The main pivot of a patient lift needs its pin: the lifting arm turns on it, on top of the mast.

- The mast ends in a fork with two cheeks, each 6 mm thick and 66 mm apart inside, with 16 mm holes.
- Between them the arm's hub holds two bronze bushes of 16 mm bore, each 20 mm long, 0.3 mm from its cheek.
- The arm swings through 53° at about 2° a second, some tens of times a day.
- With a 100 kg patient the pin carries 7 kN, shared by both bushes.
- It must not wander out sideways, and must come out for service with hand tools.
- Leads and other parts pass close by, so nothing may stand more than 10 mm beyond the cheeks.
- Indoors, wiped with disinfectant. 150 a year.

Half the load, 3.5 kN, passes from each cheek to its bush. Their centres are 13.3 mm apart, so the pin bends with 47 N m. Over 400 mm³ that is about 117 MPa, low for quenched and tempered 42CrMo4. Pressure in the bushes is 7,000 / (2 × 20 × 16) = 11 MPa.

The pin is a plain cylinder, 78 mm long, which ends level with the cheeks' outer faces. I grind it to 15.96 mm: 0.04 mm under the nominal bore lets it turn and slide in by hand, and the ground surface spares the bronze. Zinc plating protects it from the disinfectant.

Both ends are tapped M6, 14 mm deep. A screw and a large washer at each end then hold it, with no head, groove or cross hole in the loaded length. It comes out to either side. Small chamfers lead it through the bushes.

CAD program (build123d, mm):

```python
"""Lift pin."""

from build123d import *

LEAD_IN = 0.5
RUNNING = 0.04
PIN_THREAD, PIN_THREAD_DEPTH = 6, 14  # tapped ends of the pivot pins
FORK_T = 6
FORK_GAP = 66
LIFT_PIN_D = 16
CUT = Mode.SUBTRACT


def round_bar(d, start, end, mode=Mode.ADD, axis="z", at=(0, 0)):
    """A cylinder from start to end along an axis; at: its place on the other two, in the order x, y, z."""
    middle = (start + end) / 2
    place, turn = {"z": ((*at, middle), (0, 0, 0)), "x": ((middle, *at), (0, 90, 0)), "y": ((at[0], middle, at[1]), (90, 0, 0))}[axis]
    with Locations(place):
        Cylinder(d / 2, abs(end - start), rotation=turn, mode=mode)


d = LIFT_PIN_D - RUNNING
length = FORK_GAP + 2 * FORK_T
thread = PIN_THREAD
depth = PIN_THREAD_DEPTH

with BuildPart() as part:
    round_bar(d, 0, length)
    chamfer(part.edges().filter_by(GeomType.CIRCLE), LEAD_IN)
    round_bar(thread, 0, depth, CUT)
    round_bar(thread, length - depth, length, CUT)

result = part.part
```
